- Job: cover the electronics of a spraying drone against drift, rain and sun.
- Datum: the craft's centre at the height of the arm axes; x runs aft, z up.
- Four 35 mm arm tubes leave at 45° to x. Their clamps, 56 wide and 40 high, reach 151 mm from the centre. The cover goes on from above with the arms in place. When the craft is folded, two arms lie across under its nose and tail, with their axes at x = ±259, and reach up to z = 44 there. Their motors and propeller hubs, 110 mm across, stand beside it at (−259, −141) and (259, 141), up to z = 94; the blades point away from it.
- The floor plate's top is at z = 22. Its ends bend up 30° from x = −188 and x = 160, to x = −252 and x = 298. A soft lip round it must meet the cover's inside.
- Four mounting blocks have faces at (−215, ±62, 38) and (215, ±73, 54), leaning in 3° and turned 18° and 19° toward the ends.
- A camera 68 × 34 mm looks forward from x = −253, centred at z = 86. A foam seal round it, 76 × 41 mm outside, presses on the cover's inside.
- Antennas stand up to z = 102: one 54 mm across at x = −110, two 10 mm across at (−22, ±86).
- Nothing may rise above z = 260.
- 300 a year; the tool must stay below €15,000.

A large, thin, weatherproof cover at 300 a year with a small tool budget points to vacuum-formed ABS. Plain ABS grows brittle in the sun, so the sheet must have a UV-stable cap layer of ASA on its outer face. I start from 2 mm walls.

Forming wants one open shell that leaves its tool freely, so the walls have 3° of draft, which also matches the mounting blocks. Creases have a 7 mm outside radius, so the sheet isn't drawn into sharp corners.

Four tapering tunnels cover the arm clamps. Each ends in a notch that is open below, so the shell drops over the fitted arms. The notch is 39 mm wide and round at the top, which leaves 2 mm above and beside the 35 mm tube.

The rim lies 19 mm below the arm axes. Under nose and tail it is trimmed up on a slant, following the floor's raised ends, and so clears the folded arms by at least 4 mm. The camera looks out through a 70 × 36 mm window with 9 mm corners, 1 mm clear on each side. The ridge rises to about z = 179, well inside the height limit.

CAD program (FreeCAD, mm):

```python
"""Canopy. z counts from the ground, so the arm axes lie at z = 386; x and y are the brief's."""

import math

import FreeCAD as App
import Part
from FreeCAD import Vector


def sin(degrees):
    return math.sin(math.radians(degrees))


def cos(degrees):
    return math.cos(math.radians(degrees))


def tan(degrees):
    return math.tan(math.radians(degrees))


ARM_ANGLES = (45, 135, 225, 315)
ARM_Z = 386
CANOPY_RIM_Z, CANOPY_WALL, CANOPY_DRAFT, CANOPY_CREASE_R = 367, 2, 3, 7
CANOPY_PLAN, CANOPY_WAIST_R = [(-263, 51), (24, 146), (311, 46)], 110  # half the outline at the rim
CANOPY_RIDGE, CANOPY_RIDGE_R = [(-280, 493), (-152, 535), (30, 566), (240, 512), (330, 533)], (60, 20, 30)
CANOPY_CHEEK = [(-150, 60, 563), (30, 60, 563), (30, 137, 400)]
CANOPY_SHOULDER = [(64, 66, 549), (240, 55, 511), (157, 90, 479)]
TUNNEL, TUNNEL_END, TUNNEL_NOSE_R, TUNNEL_BLEND = [(95, 67), (194, 28)], 191.5, 7, 14  # along the arm, radius
NOTCH_W, NOTCH_DEPTH, TRIM_R = 39, 12, 10
CHIN_LINE = [(-270, 449), (-160, 390), (-160, CANOPY_RIM_Z - 20)]  # the nose's lower edge
TAIL_LINE = [(315, 494), (166, 404), (156, CANOPY_RIM_Z - 20)]
WINDOW, WINDOW_Z, WINDOW_R = (70, 36), 472, 9
CAMERA_X = -253


def grown(points, amount):
    """The corners of a counterclockwise polygon whose sides move out by amount."""
    corners = []
    for i, point in enumerate(points):
        corner = Vector(*point)
        before = (corner - Vector(*points[i - 1])).normalize()
        after = (Vector(*points[(i + 1) % len(points)]) - corner).normalize()
        m, n = Vector(before.y, -before.x, 0), Vector(after.y, -after.x, 0)
        corner = corner + (m + n) * (amount / (1 + m.dot(n)))
        corners.append((corner.x, corner.y))
    return corners


def outline(points, radii):
    """A closed wire through points, each corner rounded by its radius (0 leaves it sharp)."""
    corners = []
    for i, (corner, radius) in enumerate(zip(points, radii)):
        u = (points[i - 1] - corner).normalize()
        v = (points[(i + 1) % len(points)] - corner).normalize()
        half = u.getAngle(v) / 2
        reach = radius / math.tan(half)
        middle = corner + (u + v).normalize() * (radius / math.sin(half) - radius)
        corners.append((corner + u * reach, middle, corner + v * reach))
    edges = []
    for i, (first, middle, last) in enumerate(corners):
        edges.append(Part.LineSegment(corners[i - 1][2], first).toShape())
        if radii[i]:
            edges.append(Part.Arc(first, middle, last).toShape())
    return Part.Wire(edges)


def beyond(point, normal):
    """The space on the normal's side of a plane, large enough to cut the canopy with."""
    return Part.makeCylinder(1000, 1000, point, normal)


def facet(points, side):
    """A point and the normal of the plane through three points of the canopy's left (-1) or right (1) side, facing out."""
    a, b, c = (Vector(x, side * y, z) for x, y, z in points)
    normal = (b - a).cross(c - a).normalize()
    return a, normal if normal.z > 0 else normal * -1


def arch(along, radius, depth, draft=CANOPY_DRAFT):
    """A round arch across the arm, whose legs splay by the draft."""
    y, z = radius * cos(draft), radius * sin(draft)
    foot = y + (depth + z) * tan(draft)
    left, right = Vector(along, -y, ARM_Z + z), Vector(along, y, ARM_Z + z)
    arc = Part.Arc(left, Vector(along, 0, ARM_Z + radius), right).toShape()
    legs = Part.makePolygon([
        right,
        Vector(along, foot, ARM_Z - depth),
        Vector(along, -foot, ARM_Z - depth),
        left,
    ])
    return Part.Wire([arc, *legs.Edges])


def canopy_body(inset, floor):
    """The canopy's solid shape, inset from its outer face and carried down to floor."""
    (root, wide), (tip, narrow) = TUNNEL
    slant = math.hypot(1, (wide - narrow) / (tip - root))
    foot = floor - 10  # body and tunnels run on below the floor, where one cut ends them all
    tunnel = Part.makeLoft(
        [arch(along, radius - inset * slant, ARM_Z - foot) for along, radius in TUNNEL], True, True
    )
    end = beyond(Vector(TUNNEL_END - inset, 0, ARM_Z), Vector(cos(CANOPY_DRAFT), 0, sin(CANOPY_DRAFT)))
    tunnel = tunnel.cut(end).Solids[0]
    nose = max(tunnel.Faces, key=lambda f: f.CenterOfMass.x)
    tunnel = tunnel.makeFillet(TUNNEL_NOSE_R - inset, [e for e in nose.Edges if e.CenterOfMass.z > foot + 1])

    # a sharp core, which grows by the creases' radius
    below = floor - 20
    top = max(z for _, z in CANOPY_RIDGE)
    plan = [(x, -y) for x, y in CANOPY_PLAN] + CANOPY_PLAN[::-1]
    sections = []
    for z in (below, top):
        amount = (CANOPY_RIM_Z - z) * tan(CANOPY_DRAFT) - CANOPY_CREASE_R
        waist = CANOPY_WAIST_R - (z - below) * tan(CANOPY_DRAFT)
        corners = [Vector(x, y, z) for x, y in grown(plan, amount)]
        sections.append(outline(corners, [0, waist, 0, 0, waist, 0]))
    core = Part.makeLoft(sections, True, True)

    side = [(CANOPY_RIDGE[0][0], 0), (CANOPY_RIDGE[-1][0], 0)] + CANOPY_RIDGE[::-1]
    corners = [Vector(x, -200, z) for x, z in grown(side, -CANOPY_CREASE_R)]
    ridge = outline(corners, [0, 0, 0, *CANOPY_RIDGE_R[::-1], 0])
    core = core.common(Part.Face(ridge).extrude(Vector(0, 400, 0)))
    for points in (CANOPY_CHEEK, CANOPY_SHOULDER):
        for hand in (-1, 1):
            point, normal = facet(points, hand)
            core = core.cut(beyond(point - normal * CANOPY_CREASE_R, normal))
    core = core.Solids[0]

    body = core.makeOffsetShape(CANOPY_CREASE_R - inset, 0.0001, inter=True)
    body = Part.makeSolid(body.Shells[0])
    tunnels = [tunnel.rotated(Vector(0, 0, 0), Vector(0, 0, 1), a) for a in ARM_ANGLES]
    joined = body.fuse(tunnels).cut(beyond(Vector(0, 0, floor), Vector(0, 0, -1))).Solids[0]

    # the seams between body and tunnels lie on the skins of both
    skin = body.Shells[0]
    tunnel_skins = [t.Shells[0] for t in tunnels]
    seams = []
    for e in joined.Edges:
        middle = e.valueAt((e.FirstParameter + e.LastParameter) / 2)
        if middle.z > floor + 1:
            spot = Part.Vertex(middle)
            if spot.distToShape(skin)[0] < 0.01 and any(spot.distToShape(t)[0] < 0.01 for t in tunnel_skins):
                seams.append(e)
    return joined.makeFillet(TUNNEL_BLEND + inset, seams)


def canopy_trim():
    """What is trimmed away under nose and tail."""
    trim = []
    for line in (CHIN_LINE, TAIL_LINE):
        points = [*line, (line[0][0], line[-1][1])]
        wire = outline([Vector(x, -TUNNEL_END, z) for x, z in points], [0, TRIM_R, 0, 0])
        trim.append(Part.Face(wire).extrude(Vector(0, 2 * TUNNEL_END, 0)))
    return trim


canopy = canopy_body(0, CANOPY_RIM_Z)
canopy = canopy.cut(canopy_body(CANOPY_WALL, CANOPY_RIM_Z - 10))
for trim in canopy_trim():
    canopy = canopy.cut(trim)

# notches that drop over the arms
notch = Part.Face(arch(TUNNEL_END - NOTCH_DEPTH, NOTCH_W / 2, NOTCH_W, draft=0))
notch = notch.extrude(Vector(2 * NOTCH_DEPTH, 0, 0))
for a in ARM_ANGLES:
    canopy = canopy.cut(notch.rotated(Vector(0, 0, 0), Vector(0, 0, 1), a))

y, z = WINDOW[0] / 2, WINDOW[1] / 2
corners = [Vector(CAMERA_X + 2, i * y, WINDOW_Z + j * z) for i, j in ((-1, -1), (1, -1), (1, 1), (-1, 1))]
window = Part.Face(outline(corners, [WINDOW_R] * 4)).extrude(Vector(-15, 0, 0))
canopy = canopy.cut(window)

result = canopy.removeSplitter()
Part.show(result)
```
